A toy quadcopter stands on four feet, one under each rotor's drive. The foot also shields the gears from the side.

- Datum: rotor axis on the drive housing's flat underside; +x towards the craft's centre. The floor is 30 mm below.
- The housing's edge is a drop shape: 26.4 in diameter round the rotor axis, 17.2 round the motor's axis at x = 12.9. A locating ring of 23.8 outside projects 0.6 down from it.
- Screws of 1.2 mm come from above at (8.8, ±10.1).
- A gear wheel of 22.9 diameter turns between 1.1 and 3.1 below datum, with a 4.1 mm pinion beside it on the motor's axis.
- The housing is ribbed to take loads at -x and at ±y.
- Hair and grass must be easy to pick out from below.
- Landing: 3.75 N, often with some drift; 14 N in a flat fall.
- As light as possible; 200,000 a year.

Hard landings call for a plastic that bends before it breaks, so the foot is nylon. It is injection moulded with 1.2 walls.

It starts as a drop-shaped tube that continues the housing's outline, and most of it is then cut away. A closed ring 3 high stays at the top. It surrounds the wheel with about half a millimetre to spare and fits over the locating ring. Below it only the outer half remains: three legs and a half hoop on the floor. The legs stand at -x and ±y, under the housing's ribs. The outer one is 3.7 wide; the side ones taper from 5 to 2.8.

The inside is open from below for cleaning. The two windows widen outward, so one slide forms both. Two lugs of 2.8 take the screws in 1.0 pilots. The thin legs save weight but are the weak side, most of all along y, where the outer leg takes nearly all of the push. Alone it yields at 1.2 × 3.7² / 6 × 45 MPa / 27 mm = 4.6 N in moist nylon, so I expect the legs to yield from about 5 N sideways, which a test must confirm. A landing's 3.75 N stays below that even if all of it came sideways; a hard fall with drift can bend a leg.

The model, in CadQuery:

```python
"""Cage foot."""

import math
import cadquery as cq

DRAFT = 0.6
DECK_Z = 30                           # height of the foot, from the floor to the housing's underside at z = 0
MODULE = 0.3
WHEEL_TEETH = 75
PINION_TEETH = 11
CENTRES = MODULE * (WHEEL_TEETH + PINION_TEETH) / 2
POD_D = 26.4
POD_TAIL_D = 17.2
LUG_AT, LUG_D = (8.8, 10.1), 2.8                   # screws of the foot
FOOT_WALL, FOOT_RING, FOOT_HOOP, OUTER_LEG, FOOT_ROUND = 1.2, 3, 3, 4, 1.5
SIDE_LEG_ROOT, SIDE_LEG_TIP = 5, 2.8
FOOT_SCREW = (1.2, 4, 2.3, 1)
PILOTS = {1.4: 1.15, 1.2: 1}
LUGS = [(LUG_AT[0], side * LUG_AT[1]) for side in (1, -1)]


def profile(points, rounds=()):
    """A closed upright outline, extruded across the pod; rounds lists (corner, radius)."""
    body = cq.Workplane("XZ", origin=(0, POD_D, 0)).polyline(points).close().extrude(2 * POD_D)
    for (x, z), radius in rounds:
        body = body.edges(cq.selectors.NearestToPointSelector((x, 0, z))).fillet(radius)
    return body


def pod_outline(inset=0):
    """The drop shape round wheel and pinion."""
    big, small = POD_D / 2 - inset, POD_TAIL_D / 2 - inset
    sin = (big - small) / CENTRES
    cos = math.sqrt(1 - sin * sin)
    a, b = (big * sin, big * cos), (CENTRES + small * sin, small * cos)
    return (
        cq.Workplane("XY")
        .moveTo(*a)
        .threePointArc((-big, 0), (a[0], -a[1]))
        .lineTo(b[0], -b[1])
        .threePointArc((CENTRES + small, 0), b)
        .close()
    )


def foot_windows():
    """The two openings between the legs; they widen outward, the way their slide leaves."""
    top, bottom = -FOOT_RING, FOOT_HOOP - DECK_Z
    openings = (
        cq.Sketch()
        .push([(side * (OUTER_LEG + POD_D) / 2, (top + bottom) / 2) for side in (1, -1)])
        .rect(POD_D, top - bottom - 0.4)
        .reset()
        .vertices()
        .fillet(FOOT_ROUND)
    )
    windows = cq.Workplane("YZ").placeSketch(openings).extrude(-POD_D, taper=-DRAFT)
    corners = [(-SIDE_LEG_ROOT / 2, top + 0.1), (-SIDE_LEG_TIP / 2, bottom - 0.1)]
    return windows.intersect(
        profile([*corners, (-POD_D, bottom - 1), (-POD_D, top + 1)], [(corner, FOOT_ROUND) for corner in corners])
    )


foot = pod_outline().extrude(-DECK_Z, taper=DRAFT)
foot = foot.cut(pod_outline(FOOT_WALL).extrude(-DECK_Z, taper=DRAFT))
# Under the top ring only the outer half stays
corner = (SIDE_LEG_ROOT / 2, -FOOT_RING)
foot = foot.cut(
    profile([corner, (POD_D, -FOOT_RING), (POD_D, -DECK_Z), (SIDE_LEG_TIP / 2, -DECK_Z)], [(corner, FOOT_ROUND)])
)
foot = foot.cut(foot_windows())
foot = foot.union(cq.Workplane("XY").pushPoints(LUGS).circle(LUG_D / 2).extrude(-FOOT_RING))
foot = foot.cut(cq.Workplane("XY").pushPoints(LUGS).circle(PILOTS[FOOT_SCREW[0]] / 2).extrude(-FOOT_RING))

result = foot
```
